Twenty a year of this one. A rod inside a fixed tube has to move a sliding coupling that circles the tube, 83 mm away, as the machine turns. Design the link between them.

Take the coupling's groove as datum. It is 7 mm wide, and its floor comes no nearer than 60 mm to the tube's axis; the coupling's rim comes to 54 mm. A camshaft circles on the other side, its surface 61.3 mm from the axis.

The tube is 19.95 mm outside. A 5 mm pin, 30 long, passes through slots in the tube and through the rod, 11.5 mm along from the groove's middle. The link slides 6 mm each way on the tube.

The push is by hand, against a light detent. The coupling is alloy steel and rubs at up to about 15 rpm, in grease.

A full disc reaches the groove wherever the coupling is on its circle. Its radius is 58 mm. That puts 4 mm into the groove, with 2 mm left to the floor and 3.3 mm to the camshaft.

The rim is 6.7 mm thick, so it runs in the 7 mm groove with 0.3 mm of play and lets go of the sides between shifts.

A hub 32 mm across extends to one side and guides the disc on the tube, with a 20 mm bore. The pin is pressed into a hole through the hub. At 30 mm long it ends 1 mm below the surface on each side.

The disc rubs on steel at its rim and slides on steel in its bore, so it is phosphor bronze throughout, turned in one piece and needing no separate bush.

CAD program (CadQuery, mm):

```python
"""Shifter disc. Z runs along the tube's axis, and the middle of the coupling's groove is at Z = 154.5."""

import cadquery as cq

TIGHT = 0.03
BUSH_BORE = 20
FEED_MID = 146
SHIFT_PIN = 143


# Runs in the groove of the coupling as that circles the tube
disc = (
    cq.Workplane("XZ")
    .moveTo(BUSH_BORE / 2, SHIFT_PIN - 8)
    .lineTo(32 / 2, SHIFT_PIN - 8)
    .lineTo(32 / 2, FEED_MID + 5.15)
    .lineTo(116 / 2, FEED_MID + 5.15)
    .lineTo(116 / 2, FEED_MID + 11.85)
    .lineTo(BUSH_BORE / 2, FEED_MID + 11.85)
    .close()
    .revolve(360, (0, 0), (0, 1))
)

pin_hole = (
    cq.Workplane("YZ", origin=(0, 0, SHIFT_PIN))
    .circle((5 - TIGHT) / 2)
    .extrude(32, both=True)
)

result = disc.cut(pin_hole)
```
